This part closes the bow end of the ballast room in an underwater vehicle's PVC tank and leaves a sealed air float beyond it. It enters a seat bored to 117.4 mm and stops on a shoulder, which is the datum; distances run toward the bow. M4 screws come in through the tank wall at 14 and 29 mm, three in each row, at −15°, 120° and 225° from port over the top. Two 8 × 1 mm steel tubes, one from each side, must join in line 26 mm off the axis at −75°. The forward tube's bend begins at 54 mm. The room can reach 4.5 bar while the float stays at none, and nothing may leak between them. Five a year.

At 4.5 bar the water pushes this disc off its shoulder with 0.45 × 10,800 mm² = 4.9 kN, so the joint matters more than the disc. PVC cements to the PVC tank. A rim 43 mm long gives 15,800 mm² of joint and 0.3 MPa of shear, with 14 mm from each screw row to the nearer face.

The diameter is 117.3 mm, 0.1 mm under the seat. The six M4 holes are blind, so no screw opens a leak path.

The web is 22 mm thick because each tube gets a 10 mm deep, 8.2 mm socket, with a ledge between them and a 6 mm bore through it. On the float side the disc is turned hollow, 88 mm wide and then 104 mm beyond the screws, which takes off about 0.2 kg. It is turned from bar, then drilled and tapped in a jig.

The part in build123d (millimetres):

```python
"""Bow bulkhead."""

from collections import namedtuple
from math import cos, radians, sin, tan
from build123d import *

Z = Vector(0, 0, 1)
EDGE = 0.5  # lead-in chamfer of bores, spigots and shaft ends
M4 = (4, 0.7, 3.3)
BULKHEAD_D = 117.3
BULKHEAD_EDGE = 14
DISH_D = 88
BOW_WEB = 22
DISH_MOUTH = (104, 9)  # beyond the screws the hollow widens, for lift
TUBE_SCREW_X, CAP_SCREW_X, STERN_SCREW_X = -102, -117, 114
BOW_SCREW_ANGLES = (-15, 120, 225)
PORT_ANGLE = -75
STANDPIPE_D = 8
STANDPIPE_WALL = 1
STANDPIPE_SEAT = 8.2
STANDPIPE_GRIP = 10
STANDPIPE_TOP = 26
Bore = namedtuple("Bore", "at along d depth thread thread_depth sink", defaults=(None, 0, 0))


def plain(at, along, d, depth, sink=0):
    return Bore(Vector(at), Vector(along), d, depth, sink=sink)


def tapped(at, along, thread, length, depth=None):
    """A tapped hole; it is drilled three pitches past the thread unless a depth is given."""
    return Bore(Vector(at), Vector(along), thread[2], depth or length + 3 * thread[1], thread, length)


def drill(holes, point=118):
    """Cuts drilled, countersunk and tapped holes from the part that is being built."""
    for h in holes:
        r = h.d / 2
        points = [(0, 0), (h.sink / 2, 0), (r, h.sink / 2 - r)] if h.sink else [(0, 0), (r, 0)]
        if h.thread:
            points = [(0, 0), (h.thread[0] / 2, 0), (h.thread[0] / 2, h.thread_depth), (r, h.thread_depth)]
        points += [(r, h.depth), (0, h.depth + r * tan(radians(90 - point / 2)))]
        plane = Plane(h.at, z_dir=h.along)
        revolve(section(points).moved(plane.location), Axis(h.at, h.along), mode=Mode.SUBTRACT)


def section(points):
    """A half section in the XZ plane, from (radius, z) points."""
    with BuildSketch(Plane.XZ) as s:
        with BuildLine():
            Polyline(*points, close=True)
        make_face()
    return s.sketch


def stepped(steps, inside=False, shut=(), edge=EDGE):
    """(diameter, from, to) steps as (radius, z) points with their outer corners chamfered; shut: ends (0, -1) that are a bore's floor."""
    way, points = -1 if inside else 1, []
    for k, (d, z0, z1) in enumerate(steps):
        rises = [way * (d - steps[j][0]) / 4 if 0 <= j < len(steps) else edge * (end not in shut) for j, end in ((k - 1, 0), (k + 1, -1))]
        a, b = (max(min(edge, rise, (z1 - z0) / 3), 0) for rise in rises)
        points += [(d / 2 - way * a, z0), (d / 2, z0 + a)] if a else [(d / 2, z0)]
        points += [(d / 2, z1 - b), (d / 2 - way * b, z1)] if b else [(d / 2, z1)]
    return points


def solid_section(points):
    return section([(0, points[0][1]), *points, (0, points[-1][1])])


def radial(angle, hand=1):
    """Outward from the tank's axis, in the coordinates of a piece that lies lengthwise."""
    return Vector(-hand * cos(radians(angle)), sin(radians(angle)), 0)


def round_tank(r, angle, z, hand=1):
    return radial(angle, hand) * r + Z * z, -radial(angle, hand)


BOW_SEAT, STERN_SEAT = (CAP_SCREW_X - BULKHEAD_EDGE, TUBE_SCREW_X + BULKHEAD_EDGE), (STERN_SCREW_X - BULKHEAD_EDGE, STERN_SCREW_X + BULKHEAD_EDGE)
BOW_BULKHEAD_T, STERN_BULKHEAD_T = (seat[1] - seat[0] for seat in (BOW_SEAT, STERN_SEAT))
PIPE_AT, PIPE_BORE = radial(PORT_ANGLE, -1) * STANDPIPE_TOP, STANDPIPE_D - 2 * STANDPIPE_WALL


def rim_holes(angles, hand, *rows):
    """Blind, so that no screw leads into the tank."""
    return [tapped(*round_tank(BULKHEAD_D / 2, a, z, hand), M4, 10) for z in rows for a in angles]


BOW_BULKHEAD_HOLES = [
    *rim_holes(BOW_SCREW_ANGLES, -1, BULKHEAD_EDGE, BOW_BULKHEAD_T - BULKHEAD_EDGE),
    plain(PIPE_AT + Z * BOW_WEB, -Z, STANDPIPE_SEAT, STANDPIPE_GRIP), plain(PIPE_AT, Z, STANDPIPE_SEAT, STANDPIPE_GRIP),  # standpipe and dip tube, in line
    plain(PIPE_AT, Z, PIPE_BORE, BOW_WEB - STANDPIPE_GRIP + 2),
]


def bulkhead_contours(t, web):
    return stepped([(BULKHEAD_D, 0, t)]), stepped([(DISH_D, web, t - DISH_MOUTH[1]), (DISH_MOUTH[0], t - DISH_MOUTH[1], t)], True, (0,))


t = BOW_BULKHEAD_T
web = BOW_WEB
holes = BOW_BULKHEAD_HOLES

rim, dish = bulkhead_contours(t, web)
with BuildPart() as p:
    revolve(solid_section(rim), Axis.Z)
    revolve(solid_section(dish), Axis.Z, mode=Mode.SUBTRACT)
    drill(holes)

result = p.part
```
